The top of a lift's cover needs a cap that keeps powder off the chain's upper sprocket and that one person can take off alone to tension the chain. Take the mast's top end and axis as datum. The covers below rise 30 mm above it: the back is 100 mm behind the axis, the sides are 135 mm away, and the front face is 215 mm ahead and 210 mm wide, with sloping flanks. Front and back each have two M5 threads, 100 mm apart and 15 mm up. Sprocket and chain reach 144 mm above the datum at their highest setting. Nothing rests on the cap. 200 a year.

Nothing loads it, so 1 mm DC01 will do: a pan with four skirts folded down from one laser cut blank, then powder coated. It weighs about 2.2 kg, easy to lift off from a ladder.

The skirts are 160 mm deep. The inside of the top is then 159 mm above the datum, 15 mm clear of the chain when its bearings are jacked right up, and the lower 30 mm lap over the covers. The outside is 318 x 273 mm, which leaves 0.4 mm all round for the coat and the scatter of the folds.

Four 5.5 mm holes, two in front and two behind, are all that holds it, so the covers stay in place when it comes off. The corners close to a gap of 0.4 mm and need no weld. The price of a plain rectangle is a small triangular gap at each front corner, where the cover's flanks slope. It faces down, so little powder settles in.

The model, in OpenSCAD:

```openscad
/* Hood. x points to the back, and x = 0 is the hood's middle, 57.5 mm ahead of the mast's axis. z = 0 is the mast's top end. */

$fn = 96;

THIN = 1;
SEAM = 0.4;
CLEAR_5 = 5.5;  // ISO 273 clearance hole
COLUMN_X = [-150, 100];
COLUMN_HALF = 135;
FRONT_X = [-193, -170];
CROWN = 22;
NOSE_X = FRONT_X[0] - CROWN;
HOOD_H = 160;
HOOD_LAP = 30;
CLEAT_BOLT = [32, 50];
HOOD_HALF = (COLUMN_X[1] - NOSE_X) / 2 + SEAM + THIN;
eps = 0.01;

// A box between two values on each axis.
module block(x, y, z) {
    translate([x[0], y[0], z[0]])
        cube([x[1] - x[0], y[1] - y[0], z[1] - z[0]]);
}

// A rectangle from y = bottom to y = h, with its upper corners rounded.
module arch(half, h, r, bottom = 0) {
    hull() {
        translate([-half, bottom])
            square([2 * half, h - r - bottom]);
        for (s = [-1, 1])
            translate([s * (half - r), h - r])
                circle(r);
    }
}

// Bent sheet, t thick: a top and two skirts. The inside radii are t.
module folded(half, h, t, length) {
    linear_extrude(length, center = true)
        difference() {
            arch(half, h, 2 * t);
            arch(half - t, h - t, t, -eps);
        }
}

// A top with four skirts folded down, which close at the corners.
module pan(half_x, half_y, h, t) {
    rotate([90, 0, 0])
        folded(half_x, h, t, 2 * (half_y - 2 * t));
    rotate([90, 0, 90])
        folded(half_y, h, t, 2 * (half_x - 2 * t));

    side = half_x - t - SEAM;
    for (x = [[-half_x, -half_x + t], [half_x - t, half_x]])
        block(x, [-half_y, half_y], [0, h - 2 * t]);
    for (y = [[-half_y, -half_y + t], [half_y - t, half_y]])
        block([-side, side], y, [0, h - 2 * t]);
}

difference() {
    pan(HOOD_HALF, COLUMN_HALF + SEAM + THIN, HOOD_H, THIN);
    for (s = [-1, 1])
        translate([0, s * CLEAT_BOLT[1], HOOD_LAP / 2])
            rotate([0, 90, 0])
                cylinder(d = CLEAR_5, h = 2 * (HOOD_HALF + eps), center = true);
}
```
